- Three fingers press for hours on the inside of a scissors handle. This part makes that bearable.
- It fills the edge of a rigid polypropylene loop, 11 mm thick. The loop's room is a bent oval about 75 mm long and 31 mm at its widest, with 2 degrees of draft both ways from mid-thickness.
- A ridge runs round the loop's middle: 1 mm high, 6 mm wide on top and 8 mm at its foot.
- What must pass through: three fingers, together 60 mm wide and each up to 15 mm thick.
- Load: up to 150 N on one long side to close, and less on the other to open. It must not roll out of the loop.
- Skin oil, damp, room temperature.
- Yearly number: 100,000.

150 N over some 50 mm of fingers and 11 mm of depth is about 0.3 MPa, so the edges matter as much as the softness.

I choose a thermoplastic elastomer of about 60 Shore A, injected into the finished loop. It flows over the ridge, which then keys it against rolling out, and no gluing is needed.

The part is one closed ring. Its opening is 68 mm long and about 20 mm wide. On the side that the fingers press to close, it is about 5.6 mm thick at the middle, with some 4.4 mm left over the ridge. Toward the end farther from the blades, that side thins to about 3.4 mm, with 2.2 mm over the ridge.

The opening is narrowest at mid-thickness and rounds out to both faces, so no corner cuts into a finger. The same shape lets the two mould halves part there without an undercut. A quarter of the ring's width stays flat beside the loop's rim.

The part in CadQuery (millimetres):

```python
"""Finger liner."""

import math
import cadquery as cq

FINGER_SEAM = [(-17.5, -85), (-12, -101.5), (-0.5, -113.5), (8.5, -115), (17, -111), (21, -99), (13, -89.5), (10.5, -74),
               (8, -54.5), (2, -41.5), (-5.5, -37.5), (-15, -40.5), (-20, -51), (-22.5, -67)]
FINGER_OPENING = [(-13, -84), (-7.5, -99.5), (1, -108), (8, -110.5), (13.5, -107.5), (17, -100), (11, -91.5), (4, -77),
                  (3.5, -54.5), (0, -45), (-6, -42.5), (-11.5, -44), (-15, -52.5), (-17.5, -65.5)]
LOOP_H = 5.5  # half the thickness over the loops
RIB_H, RIB_W, RIB_FOOT = 1, 6, 8  # keys the liner in the loop
LINER_TOP = 0.25  # share of the liner's width that lies flat beside the loop's rim
DRAFT = 2


def inset(points, by):
    """Control points moved inward."""
    p = [cq.Vector(q) for q in points]
    up = cq.Vector(0, 0, 1)
    normals = [up.cross((b - a).normalized()) for a, b in zip(p, p[1:] + p[:1])]
    return [q + (m + n) * (by / (1 + m.dot(n))) for q, m, n in zip(p, normals[-1:] + normals, normals)]


def section(points, z):
    """The closed curve (a uniform cubic B-spline) of the control points, at height z."""
    p = [cq.Vector(q.x, q.y, z) for q in points]
    knots = [(a + b * 4 + c) * (1 / 6) for a, b, c in zip(p, p[1:] + p[:1], p[2:] + p[:2])]
    tangent = (p[2] - p[0]) * 0.5
    curve = cq.Edge.makeSpline(
        knots + knots[:1],
        tangents=[tangent, tangent],
        parameters=[float(i) for i in range(len(knots) + 1)],
        scale=False,
    )
    return cq.Wire.assembleEdges([curve])


def loop_room(seam):
    """The room in the loop, with draft to both sides and a rib round its middle."""
    lean = math.tan(math.radians(DRAFT))
    half = [(lean * (LOOP_H - z) + rib, z) for rib, z in ((RIB_H, 0), (RIB_H, RIB_W / 2), (0, RIB_FOOT / 2), (0, LOOP_H))]
    rows = [(by, -z) for by, z in half[:0:-1]] + half
    return cq.Workplane(obj=cq.Solid.makeLoft([section(inset(seam, by), z) for by, z in rows], True))


def finger_room(seam, opening):
    """The opening in the liner: narrowest in the middle, and rounded out to both faces."""
    turns = [math.radians(a) for a in range(-80, 81, 16)]
    rows = [((1 - LINER_TOP) * (1 - math.cos(a)) / (1 - math.cos(turns[-1])), LOOP_H * math.sin(a) / math.sin(turns[-1])) for a in turns]
    sections = [
        section([cq.Vector(o) + (cq.Vector(s) - cq.Vector(o)) * share for o, s in zip(opening, seam)], z)
        for share, z in rows
    ]
    return cq.Workplane(obj=cq.Solid.makeLoft(sections))


seam = FINGER_SEAM
opening = FINGER_OPENING

outer, inner = loop_room(seam), finger_room(seam, opening)

result = outer.cut(inner)
```
